A proximity switch must look up at a marker screw under a turning dial. Design the upright that holds the switch.

Heights are from the table. The dial's underside is at 175 mm and the marker's head comes down to 170. The switch is 18 × 18 × 36 mm, senses at up to 5 mm, and must have its top at 168.5. Its two M3 × 25 screws pass through its 18 mm depth at heights 138 and 152.

Sideways positions are from the switch's axis. A foot with its top at height 12 reaches from −25 to 90. Two M5 screws come up through it at 5 and 60, on a line 15 mm behind the switch's axis, and stand 9.5 mm proud.

The only load is the 25 g switch and its cable. Ten a year.

The switch has to keep 1.5 mm from the marker and 6.5 mm from the dial, so that it sees the one and not the other. The upright therefore needs to hold a height, not a load.

I use a flat 12 mm plate of 6061. With the foot's screws 15 mm behind the switch's axis, that thickness puts the plate's face exactly against the switch, 9 mm from the axis, and centres the M5 threads in its lower edge. Those threads are 12 mm deep for 9.5 mm of screw. Two M3 threads at heights 138 and 152 run right through the plate; the switch's screws enter them by 7 mm.

The plate runs from height 12 to 165, which leaves 5 mm under the passing marker. It is 105 mm wide and stays within the foot. It is milled in two set-ups, the edge threads are made in a jig, and it is anodised.

The part in OpenSCAD (millimetres):

```openscad
// Sensor stand, drawn lying down: x is sideways from the switch's axis, y is the height over the table, and the face at z = 12 bears the switch.

$fn = 96;

PITCH = 0.8;  // M5, ISO 261 coarse
TAP_DRILL = 4.2;
HOME_HOLES = [138, 152];
STAND_X = [-20, 85];
STAND_T = 12;
STAND_TOP = 165;
STAND_SCREWS = [5, 60];
eps = 0.01;

module drill(d, depth) {
    translate([0, 0, -depth])
        cylinder(d = d, h = depth + eps);
}

// A blind thread, with three pitches of tap drill under it.
module tap(m, depth) {
    drill(m, depth);
    drill(TAP_DRILL, depth + 3 * PITCH);
}

module sensor_stand() {
    difference() {
        translate([STAND_X[0], STAND_T, 0])
            cube([STAND_X[1] - STAND_X[0], STAND_TOP - STAND_T, STAND_T]);

        for (y = HOME_HOLES)
            translate([0, y, STAND_T])
                drill(3, STAND_T + eps);

        for (x = STAND_SCREWS)
            translate([x, STAND_T, STAND_T / 2])
                rotate([90, 0, 0])
                    tap(5, 12);
    }
}

sensor_stand();
```
